- When control fails, an arm on a valve's shaft must run into something solid. This part holds the two stops.
- Datum: shaft axis and the housing face it is fixed to. The face has M6 threads at ±40 and 5 mm dowels at ±31.5, all 12 below the axis; the dowels stand out 8.
- The arm's hub, 30 across, turns from 7 to 27 off the face. Its flanks come down level with the axis, one on each side, and reach a radius of 27.
- They land on the tips of two M6 × 25 set screws, adjusted and locked from below, at ±23 and 11 off the face.
- Worst case: 90 N m of motor torque against one stop.
- Room: 120 wide, down to 28 below the axis, with a coupling 29 off the face.
- 200 a year, in dry air.

At 23 mm from the axis, 90 N m presses on one stop screw with 3.9 kN, straight down. The bridge is a bar of 6061-T6, 100 × 18 × 17 mm, milled from plate.

- **Threads:** the stop screws run through the full 18 mm height, three diameters of thread in aluminium, and stay adjustable from below.
- **Thrust:** it goes into the housing through two dowels beside the stops, helped by the friction of the M6 screws. Clearance holes alone would let the bridge slip and shift the stop.
- **Arch:** a 16 mm radius clears the 15 mm hub by 1 mm. It leaves 5 mm of metal underneath, enough to keep the bridge in one piece, as each end has its own screw and dowel.
- **Top:** 3 mm below the axis, so the flanks meet the screw tips and never the bar.

CAD program (FreeCAD, mm):

```python
"""Stop bridge."""

import FreeCAD as App
import Part
from FreeCAD import Vector

CLEAR = {3: 3.4, 5: 5.5, 6: 6.6, 8: 9}
DOWEL_D = 5
DOWEL_DEEP = 8.5
REAM_STOCK = 0.3
BOX_X = 140
BRIDGE_W, BRIDGE_T, BRIDGE_TOP, BRIDGE_H, BRIDGE_R = 100, 17, -3, 18, 16
BRIDGE_SCREWS = [(-40, -12), (40, -12)]  # M6
BRIDGE_DOWELS = [(-31.5, -12), (31.5, -12)]  # take the thrust on the stops
STOP_Y = 23
STOP_X = 151
DOWN = Vector(0, 0, -1)


def reamed():
    """A blind dowel hole, down from z = 0."""
    hole = Part.makeCylinder(DOWEL_D / 2, DOWEL_DEEP, Vector(0, 0, 0), DOWN)
    drilled = Part.makeCylinder((DOWEL_D - REAM_STOCK) / 2, DOWEL_DEEP + 1, Vector(0, 0, 0), DOWN)
    return hole.fuse(drilled).removeSplitter()


seat = reamed().rotated(Vector(0, 0, 0), Vector(1, 0, 0), 180)
bridge = Part.makeBox(BRIDGE_W, BRIDGE_H, BRIDGE_T, Vector(-BRIDGE_W / 2, BRIDGE_TOP - BRIDGE_H, 0))
cuts = [Part.makeCylinder(BRIDGE_R, BRIDGE_T + 2, Vector(0, 0, -1))]
for x, y in BRIDGE_SCREWS:
    cuts.append(Part.makeCylinder(CLEAR[6] / 2, BRIDGE_T + 2, Vector(x, y, -1)))
for x, y in BRIDGE_DOWELS:
    cuts.append(seat.translated(Vector(x, y, 0)))
for y in (-STOP_Y, STOP_Y):
    start = Vector(y, BRIDGE_TOP - BRIDGE_H - 1, STOP_X - BOX_X)
    cuts.append(Part.makeCylinder(6 / 2, BRIDGE_H + 2, start, Vector(0, 1, 0)))

result = bridge.cut(cuts).removeSplitter()
Part.show(result)
```
